Side plate of the lift bracket that picks up a beach robot's sand sifter; 120 a year.

Positions are (forward, up) in mm from the lower link pivot:
- Upper link pivot (0, 170). Both pivots are 20 mm shoulder screws with M16 threads; the link ends have a radius of 27.
- Cross tube, 60.3 diameter, ends on the inner face at (−65, 125).
- The sifter's fixed 25 mm bar at (−120, 205). The plate rises under it and must catch it.
- A 25 mm lock rod, pushed through by hand, at (−120, 75).
- Sideways there are 21.5 mm between link and sifter.

Load: raised, 253 kg hang with their centre taken 650 behind the bar, or 1.61 kNm. Over 130 mm, bar and rod each push with 6.2 kN per plate, the bar rearward.

Salt spray and sand.

Two jobs meet in one plate: fixed pivots in front, and a hook that must find a bar in the open. The hook is a slot 25.6 mm wide, open at the top, whose mouth widens by 4 mm on each side to lead the bar in. The lock rod's hole has the same 0.6 mm of play, so that a sandy rod still goes in by hand.

I use 20 mm S235, which fills the room between link and sifter and gives the M16 threads 1.25 diameters. The horn behind the bar is 21 mm wide. With 6.2 kN acting 13 mm above the slot's floor, it bends at 6,200 × 12.8 / 1,498 = 53 MPa.

The outline is laser cut, with three windows to save weight. The pivot holes are tapped in line with the opposite plate's, so that the links don't bind.

The model, in CadQuery:

```python
"""Bracket plate.

y runs forward and z up, from the robot's origin: the lower link pivot lies at y = 1270.25, z = 215.02. x = 0 is the middle of the plate's thickness.
"""

import math
import cadquery as cq

LINK_LENGTH = 400
LINK_DROOP = 13
LINK_ROOTS = ((1660, 305), (1660, 475))
LINK_REACH = (-LINK_LENGTH * math.cos(math.radians(LINK_DROOP)), -LINK_LENGTH * math.sin(math.radians(LINK_DROOP)))
LINK_TIPS = [(y + LINK_REACH[0], z + LINK_REACH[1]) for y, z in LINK_ROOTS]
BRACKET_T = 20
BRACKET_TUBE = (1205, 340)
HOOK_BAR = (1150, 420)
LOCK_ROD = (1150, 290)
HITCH_HOLE = 25.6


def rounded(before, corner, after):
    """The start, middle and end of a corner's rounding."""
    here, radius = cq.Vector(*corner[:2]), corner[2]
    a, b = ((cq.Vector(*other[:2]) - here).normalized() for other in (before, after))
    half = a.getAngle(b) / 2
    reach, rise = radius / math.tan(half), radius / math.sin(half) - radius
    points = here + a * reach, here + (a + b).normalized() * rise, here + b * reach
    return [(point.x, point.y) for point in points]


def outline(corners):
    """A flat outline: corners are (y, z, radius)."""
    turns = [rounded(*three) for three in zip(corners[-1:] + corners[:-1], corners, corners[1:] + corners[:1])]
    sketch = cq.Workplane("YZ").moveTo(*turns[-1][2])
    for start, middle, end in turns:
        sketch = sketch.lineTo(*start).threePointArc(middle, end)
    return sketch.close()


(y, low), (_, high) = LINK_TIPS
slot, (hook_y, hook_z) = HITCH_HOLE / 2, HOOK_BAR
corners = [(1116, 262, 15), (y - 25, low - 28, 20), (y + 28, low - 28, 24), (y + 28, high + 28, 24), (1186, hook_z + 24, 10),
           (1116, hook_z + 24, 8)]
plate = outline(corners).extrude(BRACKET_T / 2, both=True)

hook = (
    cq.Workplane("YZ")
    .moveTo(hook_y + slot + 4, hook_z + 24)
    .lineTo(hook_y + slot, hook_z + 14)
    .lineTo(hook_y + slot, hook_z)
    .threePointArc((hook_y, hook_z - slot), (hook_y - slot, hook_z))
    .lineTo(hook_y - slot, hook_z + 14)
    .lineTo(hook_y - slot - 4, hook_z + 24)
    .close()
    .extrude(BRACKET_T, both=True)
)
plate = plate.cut(hook)

for points, diameter in ((LINK_TIPS, 16), ([LOCK_ROD], HITCH_HOLE), ([BRACKET_TUBE], 20)):
    plate = plate.cut(cq.Workplane("YZ").pushPoints(points).circle(diameter / 2).extrude(BRACKET_T, both=True))

windows = ([(1172, 255, 10), (1225, 232, 10), (y, 258, 20), (y, 310, 16), (1180, 296, 12)],
           [(1131, 317, 10), (1166, 317, 10), (1166, 368, 15), (1131, 368, 15)],
           [(1180, 382, 12), (1238, 382, 12), (1238, 412, 12), (1180, 427, 12)])  # to save weight
for window in windows:
    plate = plate.cut(outline(window).extrude(BRACKET_T, both=True))

result = plate
```
